The camera of a small drone sits between two upright plates, which are fixed to the deck only well behind their front edges. A hand that grips the nose squeezes those edges together. This piece keeps them apart.
- The plates are 3 mm thick, with inner faces 32 mm apart.
- Each has a notch in its lower edge, open to the deck, 3.1 mm wide and 5 mm high. The notches come down from above and are all that can hold the piece.
- The deck beneath is flat.
- The camera's lens passes 14 mm above the deck.
- Squeeze: 45 N, as from a thumb.
- 600 a year, used outdoors.

A flat bar on edge is enough, routed from 3 mm phenolic laminate to suit the 3.1 mm notches. Its ends are 5 mm high, the full height of the notch, so the plates press it on the deck as they are set down, and no screw is needed. The bar is 38 mm long and ends flush with the plates' outer faces.

Between the plates it rises to 9 mm, which leaves 5 mm under the lens. The raised part is 31.8 mm long, 0.1 mm short at each side, and its shoulders stop the plates from closing. Reliefs of 1.1 mm radius in the inner corners let the shoulders seat squarely. They leave about 1.3 x 3 mm of bearing face: 45 N / 3.9 mm2 = 12 MPa, which the laminate bears.

The bar does not stop the plates from spreading.

CAD program (CadQuery, mm):

```python
"""Chin bar, drawn flat: y = 0 is the deck and y points up; z is the bar's thickness."""

import cadquery as cq

CAGE_T = 3
CAGE_X = 16
RELIEF = 1.1
CHIN_H = 9
CHIN_TENON = 5
CHIN_PLAY = 0.1

shoulder = CAGE_X - CHIN_PLAY
bar = (
    cq.Workplane("XY")
    .lineTo(CAGE_X + CAGE_T, 0)
    .lineTo(CAGE_X + CAGE_T, CHIN_TENON)
    .lineTo(shoulder, CHIN_TENON)
    .threePointArc((shoulder - RELIEF, CHIN_TENON + RELIEF), (shoulder, CHIN_TENON + 2 * RELIEF))
    .lineTo(shoulder, CHIN_H - 0.5)
    .tangentArcPoint((shoulder - 0.5, CHIN_H), relative=False)
    .lineTo(0, CHIN_H)
    .close()
    .extrude(CAGE_T)
    .mirror("YZ", union=True)
)

result = bar
```
